- Job: carries the flanged bearing beside the drive sprocket of a tracked field machine, and ties it to the track frame.
- Datum: the shaft's axis; x to the rear, z up, u outward from the track's middle.
- Frame: the rear faces of two stacked tubes lie at x = -180 mm, from z = -44 to +77. The frame beam's side is at u = 30.2.
- Bearing unit: flange 130 mm square and 16 thick, four 16 mm holes on a 102 mm square. It seats on the outer side, with the bearing's middle 21 mm beyond the seat.
- Shaft: 40 mm, with a 48 mm collar that reaches into this part's plane.
- Sprocket: its outer face is at u = 9.5, so no spanner gets in behind. Track guide teeth pass at a radius of 104 mm.
- Load at the bearing: 9.2 kN along x and 6 kN along z.
- Mud and rain. 120 a year.

The bearing sits 21 mm off its seat, so the pull along x also bends the plate sideways. In 15.88 mm S235 plate that is 9,200 × 29 / 4,790 = 56 MPa at the root. The vertical load adds 6,000 × 180 / 34,400 = 31 MPa. Plate of 9.5 mm would see about 190 MPa in all, and would give an M14 thread too little depth.

The bolts need threads in the plate, because nuts behind it couldn't be held. Four M14 holes on the 102 mm square do this.

The outline is plasma cut: 140 mm high around the bearing, narrowing to 114 mm where it meets the tubes. The 60 mm hole clears the 48 mm collar by 6 mm all round. The two free corners are rounded to 20 mm, which keeps them 13 mm from the guide teeth; square corners would leave 5 mm. Threads are masked when the frame is painted.

CAD program (build123d, mm):

```python
"""Bearing cheek. Takes the UCF208 flanged unit beside the sprocket

Drawn lying flat, with the shaft's axis at the origin: x to the rear, y up (the brief's z), and z along u, from the inner face at u = 30.2.
"""

from build123d import *

INCH = 25.4
TUBE_W = 1.625 * INCH
TUBE_H = 2.375 * INCH
BEAM = 2.375 * INCH
CHEEK_T = 15.88
CARCASS_T = 16
LUG_H = 14
TRACK_T = CARCASS_T + LUG_H
IDLER_D = 260
AXIS_Z = IDLER_D / 2 + TRACK_T
SPROCKET_X = 826
WHEEL_D = 140
WHEEL_Z = TRACK_T + WHEEL_D / 2
AXLE_D = 1.25 * INCH
BEAM_Z = WHEEL_Z + AXLE_D / 2 + BEAM / 2
BEAM_TOP = BEAM_Z + BEAM / 2
CROSS_X0, CROSS_STEP = -605, 410
CROSS_X = [CROSS_X0 + k * CROSS_STEP for k in range(4)]
BRACKET_REAR = CROSS_X[3] + TUBE_W / 2
CHEEK_H, CHEEK_HOLE = 140, 60
FLANGE_BEARING_UNIT_E = 102  # bolt spacing

root = BRACKET_REAR - SPROCKET_X
with BuildPart() as cheek:
    with BuildSketch() as flat:
        Polygon((root, BEAM_TOP - TUBE_H - AXIS_Z), (-CHEEK_H / 2, -CHEEK_H / 2), (CHEEK_H / 2, -CHEEK_H / 2), (CHEEK_H / 2, CHEEK_H / 2), (root, CHEEK_H / 2), align=None)
        fillet(flat.vertices().group_by(Axis.X)[-1], 20)
        Circle(CHEEK_HOLE / 2, mode=Mode.SUBTRACT)
    extrude(amount=CHEEK_T)
    with GridLocations(FLANGE_BEARING_UNIT_E, FLANGE_BEARING_UNIT_E, 2, 2):
        Hole(14 / 2)

result = cheek.part
```
